An aileron servo is mounted on a removable lid in the underside of a drone's port wing. Design the surround that the lid screws to. It sits inside the lower skin, round an opening of 64.8 x 74.8 mm, the longer side fore and aft.

The lid is 64 x 74 mm with 4 mm corners. Its inner face sits 14 mm below the servo's shaft axis, and its four 2.2 mm thread-forming screws are on 54 x 64 mm about its centre. The skin's inner face curves from about 19 mm below the shaft axis at the front to 15 mm at the rear. Servo and arm pass through with the lid; they take 46 mm across and 55 mm fore and aft. Peak servo torque is 2 N m, on an arm that holds the pushrod 35 mm below the shaft axis and 24.5 mm outboard of the lid's centre. We need 20 a year for this wing.

On its underside this part follows a curved, tapering skin round the rim, and must be flat within it for the lid. Printing in PA12 powder gives both in one piece without tooling, and nylon takes thread-forming screws well.

Outside it measures 72 x 82 mm, so a land about 3.6 mm wide is glued to the skin all round the opening. The pocket for the lid has 0.3 mm of play on each side. Its floor is a ledge 1.5 mm thick at the lid's seat.

The opening through the ledge is a cross of 60 x 57 and 47 x 70 mm. The servo passes through the middle, and solid corners remain for the screws. There, 6 mm bosses with 1.7 mm pilot holes give the threads their length. At 2 N m the pushrod's force is 57 N, 21 mm below the lid's seat. That makes 1.2 N m, which over the 64 mm screw spacing pulls 19 N on a pair, or 9 N a screw. The 57 N also loads the four screws sideways, with 14 N each on average. As it acts 24.5 mm outboard of the lid's centre, it twists the lid with 1.4 N m too, which brings the two outboard screws to 21 N each.

The model, in build123d:

```python
"""Port servo frame.

The origin is on the servo's shaft axis, with X outboard, Y aft and Z up. The lid's centre is at x = -14, y = 10.
"""

import functools
import math
from collections import namedtuple
from build123d import *

ADD, CUT, KEEP = Mode.ADD, Mode.SUBTRACT, Mode.INTERSECT
Y = Vector(0, 1, 0)
Z = Vector(0, 0, 1)
SIDES = (1, -1)
BOND = 0.1
PILOT = 1.7  # for 2.2 thread-forming screws
WING_FOIL = (0.14, 0.03)
JOINT_X = 465
TIP_X = 1462
CHORD, TIP_CHORD, TIP_SWEEP, TIP_RISE = 380, 260, 75, 12
TAIL_SKIN = 0.5
Surface = namedtuple("Surface", "length chord half skin droop skew horn hinges ribs")
AILERON = Surface(720, 70, 10.7, TAIL_SKIN, 4.6, 3, -250, (-320, -120, 100, 320), (-356, -180, 0, 180, 354))
AILERON_X = 1100
AILERON_LIFT = 5.6
Servo = namedtuple("Servo", "length width height shaft lug holes spline screw ahead slot")  # ahead: its cover, before the first hole; slot: the far side of the arm's slot
STANDARD = Servo(40, 20, 38, 10, 7, [(x, y) for x in (-14, 34) for y in (-5, 5)], 5.9, 3, 13, 7)  # 40 x 20 case, holes on 48 x 10, 25-tooth spline
ARM_TOP = 6
LONG_LINK = 120
AILERON_SEAT = -14


def at(point, z=Z, x=None):
    """A place from its origin and the directions of its own Z and X."""
    return Plane(Vector(point), x_dir=x, z_dir=z).location


def spot(place, x=0, y=0, z=0):
    return (place * Pos(x, y, z)).position


def way(place, v):
    return spot(place, *v) - place.position


def grown(limits, by):
    return min(limits) - by, max(limits) + by


def window(xs, ys, r=0, mode=CUT):
    """A rectangle in the open sketch."""
    with Locations((sum(xs) / 2, sum(ys) / 2)):
        size = abs(xs[1] - xs[0]), abs(ys[1] - ys[0])
        RectangleRounded(*size, r, mode=mode) if r else Rectangle(*size, mode=mode)


def prism(shape, zs, mode=ADD, on=Location()):
    """Extrudes a flat shape between two heights of a place."""
    extrude(on * Pos(0, 0, min(zs)) * shape, abs(zs[1] - zs[0]), dir=way(on, Z), mode=mode)


def block(xs, ys, zs, mode=ADD, r=0, on=Location()):
    with BuildSketch() as plan:
        window(xs, ys, r, ADD)
    prism(plan.sketch, zs, mode, on)


def bosses(starts, along, d, length, mode=ADD):
    with Locations(*[at(p, along) for p in starts]):
        Cylinder(d / 2, length, align=(Align.CENTER, Align.CENTER, Align.MIN), mode=mode)


SIDE = Plane.YZ.location


def ordinate(foil, u, side):
    """Height of a four-digit NACA section at u of its chord."""
    thick, camber = foil
    half = 5 * thick * (0.2969 * math.sqrt(u) - 0.126 * u - 0.3516 * u ** 2 + 0.2843 * u ** 3 - 0.1036 * u ** 4)
    return camber * (u * (0.8 - u) / 0.16 if u < 0.4 else (1 - u) * (0.2 + u) / 0.36) + side * half


def foil_point(foil, chord, side, u, off=0.0, depth=1.0):
    """The point that lies off outside the bare aerofoil at u of its chord."""
    curve = lambda s: Vector(chord * s * s, chord * depth * ordinate(foil, s * s, side))
    tangent = (curve(math.sqrt(u)) - curve(math.sqrt(u) - 1e-6)).normalized() if u else Y * side
    return curve(math.sqrt(u)) + Vector(-tangent.Y, tangent.X) * side * off


def foil_edge(foil, chord, side, off=0.0, upto=1.0, depth=1.0, start=0.0):
    """One side of a section from the nose aft."""
    a, b = math.sqrt(start), math.sqrt(upto)
    return Edge.make_spline([foil_point(foil, chord, side, (a + (b - a) * k / 20) ** 2, off, depth) for k in range(21)], parameters=list(range(21)))


def foil_wire(foil, chord, off=0.0, upto=1.0, depth=1.0):
    upper, lower = (foil_edge(foil, chord, side, off, upto, depth) for side in SIDES)
    return Wire([lower, Edge.make_line(lower @ 1, upper @ 1), upper])


def planform(x):
    """Leading edge, rise and chord of the wing at x."""
    t = max(x - JOINT_X, 0) / (TIP_X - JOINT_X)
    return TIP_SWEEP * t, TIP_RISE * t, CHORD + (TIP_CHORD - CHORD) * t


def wing_station(x):
    return Pos(x, *planform(x)[:2]) * SIDE


@functools.cache
def outer_panel(off):
    return Solid.make_loft([wing_station(x) * foil_wire(WING_FOIL, planform(x)[2], off, 0.96) for x in (JOINT_X, TIP_X)], ruled=True)


def aileron_hinge(x):
    nose, rise, chord = planform(x)
    return Vector(x, nose + chord - AILERON.chord, rise + AILERON_LIFT)


OUTER_IN_WING = Pos(JOINT_X, 0, 0) * Rot(0, -math.degrees(math.atan2(TIP_RISE, TIP_X - JOINT_X)), 0)  # the outer panel's chord plane
AILERON_IN_WING = at(aileron_hinge(AILERON_X), way(OUTER_IN_WING, Z), aileron_hinge(TIP_X) - aileron_hinge(JOINT_X))
AILERON_BAY = AILERON_IN_WING * Pos(AILERON.horn - ARM_TOP, -LONG_LINK, 0)


def cover_plan(servo):
    """Extent of a servo's cover in its bay, and its four screws."""
    xs, ys = (-servo.height - 8, 18), (servo.holes[0][0] - servo.ahead, servo.holes[-1][0] + 13)
    return xs, ys, [(x, y) for x in grown(xs, -5) for y in grown(ys, -5)]


def servo_frame(body, servo, seat):
    """The blank of the frame that a cover is screwed to"""
    xs, ys, screws = cover_plan(servo)
    with BuildPart() as frame:
        block(grown(xs, 4), grown(ys, 4), (-40, seat + 1.5), r=7)
        add(body, mode=KEEP)
        bosses([(x, y, seat) for x, y in screws], Z, 6, 6)
    return frame.part


def servo_pocket(servo, seat):
    xs, ys, screws = cover_plan(servo)
    with BuildPart() as pocket:
        block(grown(xs, 0.3), grown(ys, 0.3), (-40, seat), r=4.3)
        block(grown(xs, -2), grown(ys, -8.5), (seat, seat + 7))
        block(grown(xs, -8.5), grown(ys, -2), (seat, seat + 7))
        bosses([(x, y, seat) for x, y in screws], Z, PILOT, 7)
    return pocket.part


with BuildPart() as frame:
    add(servo_frame(AILERON_BAY.inverse() * outer_panel(-BOND), STANDARD, AILERON_SEAT))
    add(servo_pocket(STANDARD, AILERON_SEAT), mode=CUT)

result = frame.part
```
